- Carries large lettering on the side of a robot's pedestal, to be read from across a bottling hall.
- Neighbour: a flat, painted steel wall 10 mm thick, which can be tapped but hardly reached from behind.
- Datum: the middle of the sign, on the wall's outer face.
- Free width: 650 mm either way, up to the walls that stand out at both sides.
- Free height: 173 mm upward, to the underside of the pedestal's top plate.
- No load but its own weight and knocks from passing people.
- Washed down; the temperature may differ by 30 °C from that at assembly.
- It must come off for a change of lettering.
- Yearly need: 300.

A sign like this has to stay flat, keep its colour when washed and come off from the front. I use 5052 aluminium sheet, 2 mm thick, laser-cut and painted white. It doesn't rust at a scratch and weighs about 1.4 kg.

The sign is 1,180 x 215 mm, which fills most of the width and leaves 60 mm at each end. The corners have a radius of 4 mm and the rim's edges are broken, since people brush past.

Four M5 screws hold it, 570 mm either side of the middle and 90 mm above and below. Aluminium grows more than the steel wall: over 570 mm and 30 °C the difference is about 0.2 mm. The usual holes of 5.5 mm would leave 0.25 mm all round. That is too little: only 0.05 mm would remain at each end for errors in the holes' places, 1,140 mm apart. So the holes are 6.5 mm, which leaves 0.75 mm all round, and 0.55 mm at each end for those errors. The heads of M5 button screws still cover them.

The sheet must also be free to slide. Gripped by tight screws and 30 °C warmer, it would bow out by about 14 mm in the middle. So each screw gets medium-strength threadlocker and is turned back from tight by a quarter turn, or 0.2 mm. Nothing but the screws locates the sign: it hangs on them, and their holes set it level.

The model, in FreeCAD:

```python
"""Sign plate. The origin lies on the wall's outer face, 495 below the middle of the sign; x runs along the wall, y up and z out of it."""

import FreeCAD as App
import Part
from FreeCAD import Vector

EDGE_BREAK = 0.3
Z = Vector(0, 0, 1)


def both(size, middle=0):
    return middle - size, middle + size


def oblong_plate(length, width, corner, thickness, centre=(0, 0)):
    plate = Part.makeBox(length, width, thickness, Vector(centre[0] - length / 2, centre[1] - width / 2, 0))
    uprights = [e for e in plate.Edges if abs(e.CenterOfMass.z - thickness / 2) < 1e-4]
    return plate.makeFillet(corner, uprights)


def deburred_plate(plate, thickness, holes):
    rims = [e for e in plate.Edges if abs(e.CenterOfMass.z - thickness / 2) > thickness / 4]
    return plate.makeChamfer(EDGE_BREAK, rims).cut(holes)


SIGN_AT, SIGN_THICKNESS = 495, 2
SIGN = oblong_plate(1180, 215, 4, SIGN_THICKNESS, (0, SIGN_AT))
SIGN_HOLE_D = 6.5  # wide, as the sheet grows more than the steel wall
SIGN_HOLES = [
    Part.makeCylinder(SIGN_HOLE_D / 2, SIGN_THICKNESS + 4, Vector(x, y, -2), Z)
    for x in both(570)
    for y in both(90, SIGN_AT)
]

result = deburred_plate(SIGN, SIGN_THICKNESS, SIGN_HOLES)
Part.show(result)
```
